Each driven wheel of a small battery car needs an axle that takes 59 mN m from a gear to the wheel when the motor stalls. Distances run from the outer end: wheel 0 to 4.7 mm, bearing 4.9 to 9.9, loose thrust washer 10.1 to 12.1, gear grip 12.1 to 16.25, second bearing 24.7 to 29.7; the opposite axle's room starts at 33.5. Wheel and gear have 1.9 mm plastic bores and are pushed on by hand against a table, the bearings have 2.2 mm bores and the washer 2.4 mm. The teeth press with 6 N at 15.5 mm, and a finger stopping the tyre adds 4.4 N at 1.8 mm. It turns at about 86 rpm, dry and indoors, and 200,000 are needed a year.

A plain 2 mm pin suits all five neighbours: it runs with 0.2 mm of play in the bearings and is tight in wheel and gear. Stainless steel 304 wire stays clean in dry plastic bearings without plating.

The two loads together bend it by at most about 43 N mm, at the gear. On a 2 mm section of 0.785 mm³ that is 55 MPa. The torque adds 59 / 1.57 = 38 MPa of shear; together they come to about 85 MPa, low for drawn stainless wire.

It is 30 mm long with 0.3 mm chamfers, so the full diameter reaches the far end of the second bearing at 29.7 mm. The chamfers lead it into the tight bores. At this volume it is cut from wire and pointed in a header, with no turning. Flat dies then roll a fine straight knurl, 2.06 mm over its crests, under wheel and gear only. The knurl carries the torque, and the bearing lengths stay smooth.

CAD program (FreeCAD, mm):

```python
"""Axle."""

import FreeCAD as App
import Part
from FreeCAD import Vector

SHAFT_D = 2
AXLE_L = 30
LEAD_IN = 0.3

axle = Part.makeCylinder(SHAFT_D / 2, AXLE_L)
rims = [e for e in axle.Edges if isinstance(e.Curve, Part.Circle)]
axle = axle.makeChamfer(LEAD_IN, rims)

result = axle
Part.show(result)
```
